In a plasma cleaner this coil lights the gas in a glass vessel that lies inside it. It is also the inductor of the oscillator and should resonate near 8.8 MHz with 47 pF. Measure from the vessel's axis and back from the front support's inner face.
- Supports: inner faces 80 mm apart.
- Guard tube inside the coil: 90 mm across.
- Insulating sleeve over the conductor: 2.7 mm bore, 3.5 mm outside.
- Spacing strips above and below, notched to suit the turns, reach radius 55.
- Solder lugs with 2.7 mm eyes: one 47 mm left at 2.5 mm back, one 47 mm right at 73.75 mm back. Their undersides are 58 mm below the axis.
- Current: 1.5 A at radio frequency.
- The glow must show between the turns.
- 400 coils a year.

Resonance fixes the inductance: 1/((2π × 8.8 MHz)² × 47 pF) is 7 microhenry. The mean radius is 47 mm, which puts the sleeve 0.25 mm outside the guard tube and so keeps the turns close to the gas. With 9.5 turns over 71.25 mm, in inches, 1.85² × 9.5²/(9 × 1.85 + 10 × 2.81) gives 6.9 microhenry.

The odd half turn serves the connections. The wire starts on the left and finishes on the right, heading down at both places, so each end runs straight into its lug. After a whole number of turns the second end would point up.

The conductor is 2.5 mm tinned copper wire, which fits sleeve and lug eyes, keeps its wound shape and solders readily. It is wound to a 7.5 mm pitch, which leaves 4 mm between sleeves for the glow. The straight legs are 60 mm long and pass 2 mm below the lugs' undersides.

CAD program (CadQuery, mm):

```python
"""RF coil. z runs back along the vessel's axis from 2.5 mm behind the front support's inner face; x is to the left, y up."""

import cadquery as cq

COIL_R, COIL_WIRE, COIL_PITCH, COIL_TURNS, COIL_LEG = 47, 2.5, 7.5, 9.5, 60
COIL_L = COIL_PITCH * COIL_TURNS
leg = COIL_LEG
d = COIL_WIRE

turns = cq.Wire.makeHelix(COIL_PITCH, COIL_L, COIL_R).Edges()[0]
start, end = turns.startPoint(), turns.endPoint()
first = cq.Edge.makeLine(start - cq.Vector(0, leg, 0), start)
last = cq.Edge.makeLine(end, end - cq.Vector(0, leg, 0))
path = cq.Wire.assembleEdges([first, turns, last])

result = (
    cq.Workplane(cq.Plane(origin=(COIL_R, -leg, 0), xDir=(1, 0, 0), normal=(0, 1, 0)))
    .circle(d / 2)
    .sweep(path, transition="transformed")
)
```
